This short axle takes drive out through the side of a drain crawler to an extra wheel. All distances run outward from the crawler's centre plane.

- Gear: bore 15, 5 mm key, at 39 to 50, held by a circlip at 38 to 39.
- Two bearings 20 x 32 x 7, at 50 to 57 and 58.5 to 65.5.
- Pressure seal for a 25 mm track, at 65.5 to 71.5; its lips run at about 68 and 70.5. The axle is pushed into the fitted seal from outside.
- A fixed plate with an 18 mm hole, at 71.5 to 72.
- A V-ring for a 17 mm seat, at 72 to 76.5.
- The wheel's hub, thread M14 x 1.5, which stops at 82 and needs thread to 94.

Peak torque is 10.5 N m. The wheel brings up to 380 N at 95. Sewage and grit reach the outer end. There is no room for a separate wear sleeve. We need 400 a year.

With no sleeve, the seal has to run on the axle itself, so the steel must both resist sewage and harden. I turn it from 420 stainless, induction-harden the 25 mm track, and grind it together with the bearing seats.

The track also serves as the outer bearing's shoulder. It begins at 23 mm and ramps up to 25, so the seal's lips ride onto it as the axle goes in. It ends at 71.2, just short of the fixed plate. Outside it the axle drops to 17 mm for the V-ring, and that step ends at 82 as the hub's stop.

The weakest section is the 11.8 mm undercut behind the thread. There 380 N on a 13 mm lever gives 31 MPa of bending, and 10.5 N m gives 33 MPa of shear, both modest for this steel. Drive in one direction tends to unscrew the hub, and the thread's grip alone holds it. So the hub must be tightened to 25 N m, with medium-strength thread locker. That pulls the undercut with about 9 kN, which adds 82 MPa of tension; the steel bears this too. But the axle can't be held by its gear for the tightening: it would press the 3 mm of straight flank on the gear's key with 3.3 kN, or some 450 MPa, and crush it. So the axle's outer end has a broached 6 mm hexagon socket, 6 mm deep, in which a hex key holds the axle while the hub is tightened or undone. The hole drilled for the broach ends 0.9 mm short of the undercut, which keeps its full section. I ask the hub's designer for an opening of at least 8 mm there, to let the key through. At the inner end are a circlip groove and an 8 mm long key seat, which stays within the gear.

The part in CadQuery (millimetres):

```python
"""Middle axle; z runs outward from its inner end, which lies 37 from the crawler's centre plane. There is no room for a sleeve: its own track is hardened."""

import math
import cadquery as cq

C3, C5, C10 = 0.3, 0.5, 1  # chamfers of 0.3, 0.5 and 1 at a corner of the profile
BEARINGS = {"6804": (20, 32, 7, 23.8)}
SNUG = 0.006
TRACK_D = 25
SEAL_W = 6
STUB_D = 17
HULL_Y = 62
WALL = 12
ROOM_Y = HULL_Y - WALL
GEAR_Y = 39
MID_AXLE_Y = 37
MID_BEARING_Y = 58.5
MID_THREAD_Z = 47.5
MID_TRACK_Y = MID_BEARING_Y + BEARINGS["6804"][2]
MID_TRACK_L = SEAL_W - 0.3


def key_seat(width, floor, z0, z1):
    """A DIN 6885 seat, P9, for a round-ended key, on the x side of a shaft."""
    return (
        cq.Workplane("YZ", origin=(floor, 0, (z0 + z1) / 2))
        .slot2D(z1 - z0, width - 0.03, 90)
        .extrude(10)
    )


def hexagon(z, flats):
    return cq.Workplane("XY", origin=(0, 0, z)).polygon(6, 2 * flats / math.sqrt(3))


step, collar = ROOM_Y - MID_AXLE_Y, MID_TRACK_Y - MID_AXLE_Y
clip = GEAR_Y - MID_AXLE_Y
track_end = collar + MID_TRACK_L

axle = (
    cq.Workplane("XZ")
    .moveTo(0, 0)
    .lineTo(14.98 / 2 - C3, 0)
    .line(C3, C3)
    # clip groove
    .lineTo(14.98 / 2, clip - 1.1)
    .lineTo(14.3 / 2, clip - 1.1)
    .lineTo(14.3 / 2, clip)
    .lineTo(14.98 / 2, clip)
    # bearing seat
    .lineTo(14.98 / 2, step)
    .lineTo((20 + SNUG) / 2 - C5, step)
    .line(C5, C5)
    .lineTo((20 + SNUG) / 2, collar)
    # the ramp that leads the seal's lips onto their track
    .lineTo((TRACK_D - 2) / 2, collar)
    .lineTo(TRACK_D / 2, collar + 1.8)
    .lineTo(TRACK_D / 2, track_end - C3)
    .line(-C3, C3)
    # stub, undercut and thread
    .lineTo(STUB_D / 2 + 0.6, track_end)
    .tangentArcPoint((-0.6, 0.6))
    .lineTo(STUB_D / 2, 45 - C5)
    .line(-C5, C5)
    .lineTo(11.8 / 2, 45)
    .lineTo(11.8 / 2, MID_THREAD_Z)
    .lineTo(14 / 2, MID_THREAD_Z)
    .lineTo(14 / 2, 57 - C10)
    .line(-C10, C10)
    # drilled for the socket's broach, short of the undercut
    .lineTo(6.1 / 2 + C5, 57)
    .line(-C5, -C5)
    .lineTo(6.1 / 2, 49.5)
    .lineTo(0, 48.4)
    .close()
    .revolve(360, (0, 0, 0), (0, 1, 0))
)
axle = axle.cut(key_seat(5, 4.5, 3.5, 11.5))
axle = axle.cut(hexagon(57, 6).extrude(-6))  # a hex key holds the axle here while the hub is tightened or undone

result = axle
```
